Design the cover over a gearmotor's two sprockets in the side bay of a small electric carrier. It keeps hands and loose leads off the chains, and comes off for service.

Positions are from the inner wall's inboard face across, and from the motor's axis along the hull.
- It lies on the inner wall's top edge, which is 18 mm thick and open for the motor over 62 mm each way. Above the fitted gearmotor and its mount, this opening stays clear for a height of 64 mm.
- The side wall is at 139 mm, with a groove 3 mm wide and 4 mm deep level with that top edge.
- Ribs close both ends, with faces at 131 mm each way.
- Corner connectors on the side wall begin 8 mm above the inner wall's top.
- No load beyond a hand; grease and damp.
- 600 a year.

A flat sheet is enough to close the bay from above, but not from inboard, so the guard has a flap as well. I cut both in one piece from 2 mm polypropylene on a steel-rule die, which makes outline and holes in one stroke, and fold the flap down along a heated line.

The flat top is 142 mm wide, so its outer edge reaches 3 mm into the groove and needs no screws where the connectors would be in the way. At 2 mm thick it slides in under them. It is 260 mm long and leaves 1 mm at each rib. The corners are rounded to 3 mm.

Two 4 mm holes hold the inner edge. They sit over the middle of the 18 mm wall, 100 mm each side of the motor's axis, because the wall is cut away over the first 62 mm. Two screws out, and the guard pulls free.

The flat top alone wouldn't keep hands off the chains: above the gearmotor the inner wall is open, up to 124 mm wide and 64 mm high, and a hand or a lead would pass through under it. The flap hangs over this opening on the wall's inboard side. It is 160 mm wide and laps the wall by 18 mm at each side, so a hand presses it against the wall. It reaches 63 mm below the wall's top edge, which leaves 1 mm above the level of the gearmotor's mount. The bend has an inside radius of 2 mm, which keeps the flap 2 mm clear of the wall. It needs no screws of its own, and comes off with the guard.

CAD program (CadQuery, mm):

```python
"""Motor guard. Lies between the ribs, over the motor's sprockets; its flap closes the inner wall's opening above the gearmotor.

The origin is the middle of the flat top's underside, 71 mm from the inner wall's inboard face and over the motor's axis.
x points to the side wall, y runs along the hull, and z points up.
"""

import math

import cadquery as cq

HULL_W = 800
PLY, SIDE_PLY = 18, 21
WALL_X = HULL_W / 2
INSIDE_X = WALL_X - SIDE_PLY
WHEELBASE = 796
FRONT_Y = 152
MID_Y = FRONT_Y + WHEELBASE / 2
INNER_X = 240
RIB_YS = (MID_Y - 140, MID_Y + 140)
GUARD_T = 2
TRACK_DEPTH = 4
GUARD_W = INSIDE_X + TRACK_DEPTH - 1 - INNER_X
GUARD_X, GUARD_SCREW_X = INNER_X + GUARD_W / 2, INNER_X + PLY / 2
MID_GUARD_END = RIB_YS[1] - MID_Y - PLY / 2 - 1
GUARD_SCREWS = (100, 207, 447)
FLAP_W, FLAP_H, BEND_R = 160, 63, 2  # the flap's height is from the inner wall's top edge down; the bend's radius is its inner one
SIDES = (1, -1)  # here the two ways along the hull from the motor's axis

top = (
    cq.Workplane("XY")
    .box(GUARD_W, 2 * MID_GUARD_END, GUARD_T, centered=(True, True, False))
    .edges("|Z")
    .fillet(3)
    .faces(">Z")
    .workplane(origin=(0, 0, GUARD_T))
    .pushPoints([(GUARD_SCREW_X - GUARD_X, e * GUARD_SCREWS[0]) for e in SIDES])
    .hole(4)
)

# the bend on the inner edge, and the flap below it
OUTER_R = BEND_R + GUARD_T
DIAG = math.sqrt(0.5)
flap = (
    cq.Workplane("XZ", origin=(-GUARD_W / 2, 0, -BEND_R))
    .moveTo(0, BEND_R)
    .lineTo(0, OUTER_R)
    .threePointArc((-OUTER_R * DIAG, OUTER_R * DIAG), (-OUTER_R, 0))
    .lineTo(-OUTER_R, BEND_R - FLAP_H)
    .lineTo(-BEND_R, BEND_R - FLAP_H)
    .lineTo(-BEND_R, 0)
    .threePointArc((-BEND_R * DIAG, BEND_R * DIAG), (0, BEND_R))
    .close()
    .extrude(FLAP_W / 2, both=True)
    .faces("<Z")
    .edges("|X")
    .fillet(3)  # the flap's lower corners
)

result = top.union(flap)
```
